- Closes the free end of a divider's adjusting screw: it stops the nut from running off and covers the screw's end, which sticks out beside the user's hand.
- Datum: the end of the screw, M5 x 0.8 with a 0.5 mm chamfer. The nut must stop 5 mm before it.
- The nut's face is 17 mm across, with a 6 mm countersink round the thread.
- A user may force the nut against this part with 0.4 N·m, a thrust of about 400 N. The nut then drags it in the direction that unscrews it.
- It goes on last, by hand, and stays on for good.
- Damp sheds, a little oil; 50,000 a year.

Anything that sticks out beside a hand should be round, so this is a 10 mm ball with a blind thread; the screw's end stays hidden. One side is cut flat 4 mm from the centre, which leaves a 6 mm face round the thread. Its edge only just meets the rim of the nut's countersink, so forcing the nut will mark both.

The screw enters 5 mm, one thread diameter. The full thread is 6.2 mm deep, so the screw does not run into its unfinished end, and the hole goes on to 7.4 mm for the tap. That leaves 1.6 mm of steel at the far side, on the axis, and 1.0 mm at the corner of the hole's floor. The thinnest place is the mouth, where the flat leaves only 0.5 mm round the thread, and there the forced nut bears.

A forced nut tries to unscrew the ball, so it is fitted with thread locker. How much torque the joint holds is to be tested.

I have it cold headed from C10C wire, closed round a punch that sinks the hole, then tapped, tumbled and blackened.

The part in OpenSCAD (millimetres):

```openscad
// End ball. The origin is the ball's centre, with the flat toward -Z; the screw's end comes to z = 1.

$fn = 96;

SCREW_D = 5;
PITCH = 0.8;
TAP_DRILL = SCREW_D - PITCH;
BALL_D = 10;
BALL_FLAT = 4;
BALL_IN = SCREW_D;  // the screw's length in the ball
BALL_THREAD = BALL_IN + 1.5 * PITCH;
BALL_HOLE = BALL_IN + 3 * PITCH;

eps = 0.01;

// A hole of diameter d that goes up from the flat to the given depth.
module hole(d, depth) {
    translate([0, 0, -BALL_FLAT - eps])
        cylinder(d = d, h = depth + eps);
}

module ball() {
    difference() {
        intersection() {
            sphere(d = BALL_D);
            translate([-BALL_D, -BALL_D, -BALL_FLAT])
                cube(2 * BALL_D);
        }
        hole(SCREW_D, BALL_THREAD);
        hole(TAP_DRILL, BALL_HOLE);
    }
}

ball();
```
